Purpose: a drive unit rocks under a truck's steering stem, and two rubber mounts bring it back level. This part ties the tops of the mounts to the stem. Heights are from the floor.

- Stem: 35.94 mm across up to 186 mm, where it steps out to 40 mm. The part slips on from below and bears against that step.
- Mounts: rubber, 40 mm across, centred 60 mm to each side of the stem. Their tops lie at 176 mm, and an M8 stud rises from each to 196 mm.
- Above: a fixed block from 200 mm up.
- Below: two lugs beside the stem, with their tops at 173 mm.
- Load: at full tilt one mount pushes up with 600 N while the other pulls down as hard.
- Damp floor air. 200 a year.

The stem's step and the tops of the mounts leave exactly 10 mm, so the part is a flat plate of that thickness. What remains open is its outline.

A bar 34 wide with round ends reaches both studs, 120 apart. The stem's 36.2 hole would cut such a bar in two, so the middle widens to 54 over a length of 80. That leaves 8.9 mm of steel on each side of the hole. Bending there is at most 600 × 60 / (17.8 × 10² / 6) = 121 MPa, about half the yield of S235.

The step stops the plate only upwards, and the hole has 0.26 mm of play over a depth of 10. With nothing more to hold it, the plate would tip about 1.5°, or 1.6 mm at each stud, before it bound. The mounts' couple of 600 × 120 = 72,000 N mm would then rest on the hole's top and bottom edges with 72,000 / 10 = 7,200 N each, and dent them. So two 5 mm dowel pins, 50 long, hold the plate square on the stem. They run through it at half its thickness, square to the line of the studs, with their axes 18 mm to each side of the stem's centre, so that each lies half in the stem and half in the plate where they meet. There they carry 72,000 / 36 = 2,000 N each. Their holes leave 2.5 mm of steel above and below, and bending across them is 600 × 42 / (50 × (10³ − 5³) / 60) = 35 MPa.

The pin holes are drilled and reamed through plate and stem together, with the plate held up against the step. The stem's designer is asked to add the stem's half of each: a 5 mm hole with its axis 181 mm from the floor and 18 mm from the stem's centre, on the two sides that face the studs. Plate and stem are marked as a pair, since they come apart again until the drive unit is fitted.

The stud holes are 9 mm, which lets the mounts settle without strain. A nut on each stud still fits under the block. The plate is laser-cut in one pass, tumbled to round its edges and zinc plated. It has no bend and no weld. The pin holes are drilled after plating, so the pins go in greased to keep out the damp.

CAD program (CadQuery, mm):

```python
"""Yoke."""

import cadquery as cq

STEM_END_D = 36
MOUNT_Y = 60
YOKE_Z = (176, 186)
PIN_D = 5
SIDES = (1, -1)

thickness = YOKE_Z[1] - YOKE_Z[0]

arms = (
    cq.Workplane("XY", origin=(0, 0, YOKE_Z[0]))
    .slot2D(2 * MOUNT_Y + 34, 34, 90)
    .extrude(thickness)
)

# Holes for the dowel pins that hold the plate square, half in the stem
pin_holes = (
    cq.Workplane("YZ", origin=(0, 0, sum(YOKE_Z) / 2))
    .pushPoints([(s * STEM_END_D / 2, 0) for s in SIDES])
    .circle(PIN_D / 2)
    .extrude(30, both=True)
)

result = (
    cq.Workplane("XY", origin=(0, 0, YOKE_Z[0]))
    .rect(54, 80)
    .extrude(thickness)
    .edges("|Z")
    .fillet(3)
    .union(arms)
    .faces(">Z")
    .workplane(origin=(0, 0, 0))
    .hole(STEM_END_D + 0.2)
    .pushPoints([(0, s * MOUNT_Y) for s in SIDES])
    .hole(9)
    .cut(pin_holes)
)
```
